- Lower axle of a micro servo's output gear; it also turns the position sensor.
- Datum: the blind end of the seat in the output gear, z = 0, measured downwards.
- Output gear: seat 4.5 mm deep, bore 1.285 mm, with a flat 0.39 mm off the axis over the blind 2.4 mm, on the same side as the sensor's. The spindle must turn with it, in one position only.
- A loose gear runs on it from z 4.55 to 8.6, bore 1.33 mm.
- Case bearing: z 8.65 to 11.05, bore 1.33 mm.
- Sensor rotor: z 12.65 to 15.55, bore 1.33 mm. In its lower half a sprung leaf presses on a flat 0.4 mm off axis. The spindle enters from above and may slide.
- Bending at stall: up to 175 N mm at the mouth of the seat.
- Greased, -10 to 50 °C, 200,000 pieces a year.

The bores fix the diameter at 1.3 mm, so strength has to come from the material. The section modulus is 0.216 mm³, and 175 / 0.216 = 810 MPa. That needs hardened steel. Stainless 420 hardens and needs no plating, which would upset the fits.

At this volume I crop it from wire and point both ends in a header, then harden it and grind it centreless. The length is 15.8 mm, so it passes right through the sensor's rotor.

Each end has one flat, 2.4 mm long and 0.4 mm off the axis. One keys the gear and the other the sensor, each in one way only. Both flats face the same side and are ground in one holding, so their angle can't drift. The two ends are alike, and the assembler can't fit it upside down. The flats stay clear of the highly bent section at the seat's mouth. The 0.3 mm points help it into the press fit and the sensor.

CAD program (CadQuery, mm):

```python
"""Output spindle. Hardened and ground, and alike at both ends. One flat keys the output gear and the other the potentiometer, each in one way only."""

import cadquery as cq

SPINDLE_D = 1.3
SPINDLE_L = 15.8
SPINDLE_END = 0.3
FLAT_Y, FLAT_L = 0.4, 2.4  # one flat at each end: its distance from the axis, and its length

spindle = cq.Workplane("XY").circle(SPINDLE_D / 2).extrude(SPINDLE_L).edges("%CIRCLE").chamfer(SPINDLE_END)
flats = (
    cq.Workplane("XY")
    .pushPoints([(0, FLAT_Y, 0), (0, FLAT_Y, SPINDLE_L - FLAT_L)])
    .box(SPINDLE_D, SPINDLE_D, FLAT_L, centered=(True, False, False))
)

result = spindle.cut(flats)
```
